In an air dryer, five heat exchangers at about 3 °C stand in a row on two steel rails at room temperature, up to 35 °C and humid, and this part lies along each rail to keep the cold from reaching it. The rail's top is 40 mm wide and the exchangers' undersides lie 20 mm above it, level with the insulation sheet alongside; the insulated enclosure is 1,451.5 mm long, and M8 bolts pass up through the rail's top, 20 mm from its inner edge, into the exchangers at 73.5 and 296.5 mm from the enclosure's front end, then again every 280 mm, ten in all. Each exchanger weighs 47 kg, so one rail carries about 1.2 kN of their weight besides the bolts' clamping, and 120 parts are needed a year.

The part must be a poor conductor and still take bolt clamping, which rules out foam. I choose phenolic laminate, 20 mm thick and 40 mm wide to match the gap and the rail. Over its whole area, 1.45 × 0.04 m, it passes at most 0.3 × 0.058 × 32 / 0.02 = 28 W; a steel strip would pass over 4 kW. The ten steel bolts bridge the strip, whatever it is made of, and pass about 50 × 10 × 0.000037 × 32 / 0.02 = 30 W more.

One strip runs the whole 1,451.5 mm, so it also closes the enclosure's edge between the exchangers. It is sawn from strip stock and drilled in a jig. The ten holes are 11 mm for M8 bolts: 3 mm of play lets each exchanger be shifted a little before it is tightened. The section stays a plain rectangle, since nothing asks for more.

The model, in CadQuery:

```python
"""Bearer. Keeps the modules' cold from the steel rail."""

import cadquery as cq

MODULE_PITCH = 280
MODULE_X = [850 + MODULE_PITCH * i for i in range(5)]
COVER = 8
LAYER = 15
PARTING = 1
LAYERS = 11
STACK = 2 * COVER + LAYERS * LAYER + (LAYERS + 1) * PARTING
FOOT = (30, 40)
TANK_END = (STACK + 2 * FOOT[0], 105)  # an exchanger's end plates, whose corners are its feet over one of the rails
BEARER_W = 40
FOAM = 20
JACKET_X = (665, MODULE_X[-1] + TANK_END[0] / 2 + FOAM)  # one closed jacket round the five modules
SIDES = (-1, 1)

MODULE_SCREWS = [(x + i * (STACK + FOOT[0]) / 2 - JACKET_X[0], 0) for x in MODULE_X for i in SIDES]


def size(span):
    return span[1] - span[0]


bearer = (
    cq.Workplane("XY")
    .box(size(JACKET_X), BEARER_W, FOAM, centered=(False, True, False))
    .faces(">Z")
    .workplane(origin=(0, 0, FOAM))
    .pushPoints(MODULE_SCREWS)
    .hole(11)
)

result = bearer
```
